A floor robot has one push button, and this ring frames it and keeps it in place. Measure from the button's axis, on top of the deck.

- The button cap is 13 mm across and its face is 7.3 mm up. Its flange is 14.6 mm across and lies 3.3 to 4.4 mm up. A switch below pushes the cap upward, and nothing else stops it from coming out.
- The cap travels 2.5 mm down and must not tilt and jam when pressed at its edge.
- The deck is 1.6 mm thick. It has two 2.6 mm holes, 10 mm to each side of the axis, reached from below. A 13 mm hole on the axis lets the cap's plunger reach the switch, whose 8 mm square body starts 3.4 mm below the deck's top and stands on a board 11.4 mm below it.
- The lid around it has a 26 mm hole and its top is 7 mm up. It lifts off past this ring.
- No fastener may show. Make 200,000 a year.

The ring has to guide the cap, stop it and hide its own screws, so I put all three into one ABS moulding.

It is 25 mm across, which leaves 0.5 mm to the lid's hole, and its top stands 7.7 mm above the deck. An inner tube with a bore of 15.1 mm runs down to the deck and guides the cap's flange with 0.25 mm all round. A ledge 4.9 mm up, 0.5 mm above the resting flange, keeps the cap in. The mouth above it is 13.5 mm wide.

The tube alone doesn't keep the cap from tilting. The flange is only 1.1 mm thick, and at full press the cap's face is 4.8 mm up, just below the ledge. Pressed at its edge, the cap could lean about 15 degrees, until its flange meets both ledge and deck. Its middle would then have sunk only 1.4 of the 2.5 mm, and its rim could catch under the ledge. The longer guide has to lie below the flange, where this ring can't reach, so I ask two neighbours for it, and the cap runs straight only with both:

- The deck's designer carries the 13 mm hole on down as a sleeve, to 6 mm below the deck's top. A 1 mm wall clears the 4.2 mm heads of my screws by 0.4 mm. A rib in the sleeve, 2 mm wide and standing 1 mm in, fits between two of the cap's legs and ends 3 mm below the deck's top, above the switch. It lets the cap in only square to the switch, as the legs would otherwise land on the switch's corners.
- The cap's designer adds four legs that run in the sleeve, one beside each side of the switch, 12.7 mm across their outsides and reaching as deep at rest. They are 5 mm wide and 1.5 mm thick, which leaves 0.85 mm to the switch, and the plunger's ribs run out to them to stiffen them.

The legs hold the lean to about 3 degrees, and with 6 mm of guide a push 6.5 mm off the axis still slides up to a friction of 0.46. At full press the cap's rim can then still be 0.39 mm off the axis, where the mouth leaves 0.25 mm, and the screw holes let the ring sit another 0.2 mm off. So the ledge's inner edge has a chamfer 0.2 mm wide and 0.5 mm high, which with a 0.3 mm rounding on the cap's rim leads the cap back in. The ledge still covers 0.35 mm of the flange.

Two bosses between the tube and the outer wall take 2.2 x 6.5 mm tapping screws from below. The screws enter 4.9 mm, and their 5.8 mm pilot holes stop 1.9 mm under the visible face. The outer wall is 1.2 mm thick, and the tube thins from 1.2 mm at the ledge to 1.0 mm at the deck. All openings face up or down, so a plain two-part mould makes it.

The model, in OpenSCAD:

```openscad
// Button surround, about the button's axis. Heights are from the floor: the deck's top is at z = 62.

$fn = 96;

THIN = 1.4;
RIB = 1.2;
DRAFT = 1;
RIB_DRAFT = 0.6;
LEAD_IN = [0.2, 0.5];  // under the mouth, for the cap's rim: across and deep
SMALL_PILOT = 1.75;
SMALL_BOSS = 4.5;
DECK = 62;  // top of the deck
CAP_FLANGE = 0.8;
SURROUND_D = 25;
CAP_D = 13;
SURROUND_TOP = 69.7;
CAP_TOP = 69.3;
SURROUND_SCREW_R = 10;
ROUND = 0.4;  // fillet on the top's two rims
eps = 0.01;

function lean(height, draft = DRAFT) = abs(height) * tan(draft);

// Points of an arc about c, from angle a to angle b.
function arc(c, r, a, b, steps = 24) =
    [for (i = [0:steps]) let (t = a + (b - a) * i / steps) c + r * [cos(t), sin(t)]];

SURROUND_SCREWS = [[-SURROUND_SCREW_R, 0], [SURROUND_SCREW_R, 0]];

// A round boss or core pin from height root to height tip, d across at its tip.
module pin(d, root, tip, draft = DRAFT) {
    wide = d / 2 + lean(tip - root, draft);
    translate([0, 0, min(root, tip)])
        cylinder(h = abs(tip - root),
                 r1 = tip > root ? wide : d / 2,
                 r2 = tip > root ? d / 2 : wide);
}

// The drafted hole that a tapping screw cuts into, d across half way down.
module pilot(d, mouth, bottom) {
    pin(d - lean(bottom - mouth, RIB_DRAFT), mouth - eps, bottom, RIB_DRAFT);
}

r = SURROUND_D / 2;
mouth = CAP_D / 2 + 0.25;
under = SURROUND_TOP - THIN;
guide = mouth + CAP_FLANGE;  // the cap's flange slides in this tube, and stops under its ledge
ledge = CAP_TOP - 2.4;

module shell() {
    slope = atan(0.14 / (SURROUND_TOP - DECK));  // lean of the outer wall
    rim = r - 0.14 - ROUND * (1 - sin(slope)) / cos(slope);  // centre of the outer fillet
    rotate_extrude()
        polygon(concat(
            arc([mouth + ROUND, SURROUND_TOP - ROUND], ROUND, 180, 90),
            arc([rim, SURROUND_TOP - ROUND], ROUND, 90, slope),
            [
                [r, DECK],
                [r - RIB, DECK],
                [r - RIB - 0.12, under],
                [guide + RIB, under],
                [guide + RIB - 0.1, DECK],
                [guide + 0.06, DECK],
                [guide, ledge],
                [mouth + LEAD_IN[0], ledge],
                [mouth, ledge + LEAD_IN[1]]
            ]));
}

difference() {
    union() {
        shell();
        for (p = SURROUND_SCREWS)
            translate(p) pin(SMALL_BOSS - 0.1, under + eps, DECK);
    }
    for (p = SURROUND_SCREWS)
        translate(p) pilot(SMALL_PILOT, DECK, under - 0.5);
}
```
